This part is the base of a miniature air gripper: holder shank and cylinder in one. Heights z run from the shank's free end; x and y are measured from its axis.

- Holder: bore 10 H8, its face stopping at z 11.7. An M3 set screw bears from +y within 3.5 mm of the free end.
- M3 air port in the end face.
- Piston: 7.95 mm, stroke 3.3 mm, resting at z 3.2 on a collar 6.2 mm across and 0.6 mm high. Its 8 mm lip seal, 8.3 mm across when free, starts at z 4.1 and enters from above.
- Guide block: sits at z 13.9, with a spigot of 9.57 x 0.8 mm.
- Two M1.6 screws from below at x ±8.1, heads 3.2 x 1.3 mm, kept above z 11.7. Dowel of 1 mm at (6.6, 3.1), reaching down to z 12.8.
- Head outline: 22 mm disc, 12 mm across flats.
- 8 bar, 5 to 60 °C, low weight. 3,000 a year.

Nearly everything here is round about one axis, so I turn it from 6061 bar and anodise it. Cylinder and pilot are bored in one cut, which keeps the guide block in line with the piston.

The 8 mm bore leaves a wall of 0.99 mm in the shank; at 8 bar that sees 0.8 x 4 / 0.99 = 3.2 MPa. The bore starts at z 4, and the flat for the set screw ends at 3.6, so the screw bears mainly on the 2.8 mm of metal beside the port and not on the cylinder. A 7 mm sump below the bore takes the piston's collar, and its floor is the closed stop.

At the mouth, a cone from 9.2 to 8 mm over 1.6 mm gathers the seal's free lip. A 12.2 mm collar stops the holder. The flange is 1.4 mm thick; counterbores 0.6 mm deep sink the screw heads to z 11.8, just behind the collar's face, and leave 0.8 mm under them.

CAD program (FreeCAD, mm):

```python
"""Housing. Shank with the cylinder in it, collar and flange."""

import FreeCAD as App
import Part
from FreeCAD import Vector

HEAD_D = 22
HEAD_W = 12
SHANK_D = 9.98  # the middle of 10 h8 once anodised, for a holder bored 10 H8
SHANK_L = 11.7
SHANK_CHAMFER = 0.5
FLAT_L = 3.6
FLAT_Y = 4.3
COLLAR_D = 12.2
FLANGE_Z = 12.5
FLANGE_TOP = 13.9
EDGE_BREAK = 0.15
LEAD_IN = 0.3
PORT_D = 3  # air port M3
PORT_L = 3.2
SUMP_D = 7  # takes the piston's collar; its floor is the closed stop
BORE_D = 8
BORE_Z = 4
SEAL_LEAD = (0.6, 1.6)  # radial and axial size of the cone that gathers the seal's lip
PILOT_D = 9.6  # H7, centres the guide block
PILOT_Z = 12.9
SCREW_X = 8.1
SCREWS = [(SCREW_X, 0), (-SCREW_X, 0)]
SCREW_Z = 13.1  # under the head, which stays behind the collar's face
SCREW_HOLE_D = 1.8
HEAD_ROOM_D = 3.5
DOWEL_AT = (6.6, 3.1)
DOWEL_HOLE_D = 1.05  # in the flange


def half_section(points):
    """A closed profile of (radius, z) points, to be revolved about Z."""
    return Part.Face(Part.makePolygon([Vector(0, r, z) for r, z in points + points[:1]]))


SHANK_PROFILE = [
    (SHANK_D / 2 - LEAD_IN, 0), (SHANK_D / 2, SHANK_CHAMFER), (SHANK_D / 2, SHANK_L),
    (COLLAR_D / 2, SHANK_L), (COLLAR_D / 2, FLANGE_Z), (HEAD_D / 2, FLANGE_Z)]
FLANGE_PROFILE = [(HEAD_D / 2 - EDGE_BREAK, FLANGE_TOP), (HEAD_D / 2, FLANGE_TOP - EDGE_BREAK)]
BORE_PROFILE = [
    (PILOT_D / 2 + EDGE_BREAK, FLANGE_TOP), (PILOT_D / 2, FLANGE_TOP - LEAD_IN), (PILOT_D / 2, PILOT_Z),
    (BORE_D / 2 + SEAL_LEAD[0], PILOT_Z), (BORE_D / 2, PILOT_Z - SEAL_LEAD[1]), (BORE_D / 2, BORE_Z),
    (SUMP_D / 2, BORE_Z), (SUMP_D / 2, PORT_L)]

port = [(PORT_D / 2, PORT_L), (PORT_D / 2, 0)]
housing = half_section(SHANK_PROFILE + FLANGE_PROFILE[::-1] + BORE_PROFILE + port).revolve(
    Vector(0, 0, 0), Vector(0, 0, 1), 360)

# Straight sides of flange and collar
side_points = [
    (HEAD_D, 0), (HEAD_D, FLANGE_TOP), (HEAD_W / 2 - EDGE_BREAK, FLANGE_TOP),
    (HEAD_W / 2, FLANGE_TOP - EDGE_BREAK), (HEAD_W / 2, 0), (HEAD_D, 0)]
side = Part.Face(Part.makePolygon([Vector(-HEAD_D, y, z) for y, z in side_points]))
side = side.extrude(Vector(2 * HEAD_D, 0, 0))
housing = housing.cut(side).cut(side.mirror(Vector(0, 0, 0), Vector(0, 1, 0)))

# Flat for the holder's set screw
housing = housing.cut(Part.makeBox(SHANK_D, SHANK_D, FLAT_L, Vector(-SHANK_D / 2, FLAT_Y, 0)))

# Holes for the block's screws and dowel
for x, y in SCREWS:
    housing = housing.cut(Part.makeCylinder(HEAD_ROOM_D / 2, SCREW_Z - SHANK_L, Vector(x, y, SHANK_L)))
    housing = housing.cut(Part.makeCylinder(SCREW_HOLE_D / 2, HEAD_D, Vector(x, y, SHANK_L)))
housing = housing.cut(Part.makeCylinder(DOWEL_HOLE_D / 2, HEAD_D, Vector(*DOWEL_AT, SHANK_L)))

result = housing.removeSplitter()
Part.show(result)
```
